A crossed roller bearing carries a steered robot wheel. It is pushed up against a shoulder, and this part must hold it there from below.

- Datum: steering axis and the underside of the fixed plate above.
- The bearing's outer ring is 60 mm across and stands 2 mm below that underside. Its inside edge is 49 mm across; the inner ring, 45 mm across, turns.
- The fixed plate's thickness varies as rolled, yet the ring must always be clamped.
- Threads in the plate: eight M3 on a 67 mm circle, first at 22.5°.
- A plate turns 5.5 mm below the datum and must not be touched. A setting pin passes 44.2 mm from the axis.
- The wheel's side load tilts the bearing with 55 N m, a 700 N knock with 100 N m.
- Carpet dust, frequent knocks. 600 pieces a year.

Clamping must reach the bearing before the plate. The recess is therefore 1.75 mm deep for a ring that stands out 2 mm, leaving a 0.25 mm gap that absorbs the plate's thickness. The recess is 60.1 mm across, so it slips over the ring. The lip's 52 mm bore bears on the outer ring only.

The part is 4 mm thick. With the gap it ends 4.25 mm down, which leaves 1.25 mm to the turning plate. Screw heads have no room there, so all eight are countersunk.

The tilt puts about 4 × 55 / (8 × 0.067) = 410 N on the worst screw, and a knock 4 × 100 / (8 × 0.067) = 750 N. Tightened to 0.6 N m, an M3 pulls about 1 kN, so the joint stays shut. The 76 mm outside leaves 1.1 mm beside the countersinks.

It is a flat ring, so 6061 sheet is laser-cut, then recessed on the mill and countersunk.

CAD program (OpenSCAD, mm):

```openscad
/*
Bearing retainer, drawn upside down: z = 0 is its face toward the fixed plate, 0.25 mm below the datum, and +z points down.

MOUNT_Z is the datum's height above the floor.
*/

$fn = 192;

PLATE_T = 5;
EDGE = 0.3;
CLEARANCE = 3.4;  // M3
COUNTERSINK = 6.72;  // ISO 10642 head, M3
CRB3510 = [35, 60, 10, 60, 0, 45];  // crossed rollers: static moment 210 N m; the tread's grip gives 55, a 700 N knock 100
MOUNT_Z = 139.5;
MOUNT_TOP = MOUNT_Z + PLATE_T;

// the main bearing passes through the mounting plate and centres the housing on it
LIP_D = 52;
MAIN_SEAT_DEPTH = 3;
MAIN_TOP = MOUNT_TOP + MAIN_SEAT_DEPTH;
MAIN_Z = MAIN_TOP - CRB3510[2];
RETAINER_D = 76;
RETAINER_T = 4;
RETAINER_SCREWS = [8, 67, 22.5];  // count, circle diameter, start angle
RETAINER_NIP = 0.25;  // it bears on the outer ring, this much short of the plate, whose thickness is as rolled
RETAINER_BORE = CRB3510[1] + 0.1;
RETAINER_RECESS = MOUNT_Z - MAIN_Z - RETAINER_NIP;

eps = 0.01;

// Places children evenly spaced on a circle.
module circle_of(count, diameter, start = 0) {
    for (k = [0 : count - 1])
        rotate([0, 0, start + 360 * k / count])
            translate([diameter / 2, 0, 0])
                children();
}

// A countersunk clearance hole down from z = 0.
module sunk_hole(depth) {
    r = CLEARANCE / 2;
    head = COUNTERSINK / 2;
    rotate_extrude($fn = 96)
        polygon([
            [0, -depth - eps],
            [r, -depth - eps],
            [r, r - head],
            [head + eps, eps],
            [0, eps]
        ]);
}

// The turned ring, with its recess chamfered at the mouth.
module ring() {
    rotate_extrude()
        polygon([
            [RETAINER_BORE / 2 + EDGE, 0],
            [RETAINER_D / 2, 0],
            [RETAINER_D / 2, RETAINER_T],
            [LIP_D / 2, RETAINER_T],
            [LIP_D / 2, RETAINER_RECESS],
            [RETAINER_BORE / 2, RETAINER_RECESS],
            [RETAINER_BORE / 2, EDGE]
        ]);
}

module retainer() {
    difference() {
        ring();
        translate([0, 0, RETAINER_T])
            circle_of(RETAINER_SCREWS[0], RETAINER_SCREWS[1], RETAINER_SCREWS[2])
                sunk_hole(RETAINER_T);
    }
}

retainer();
```
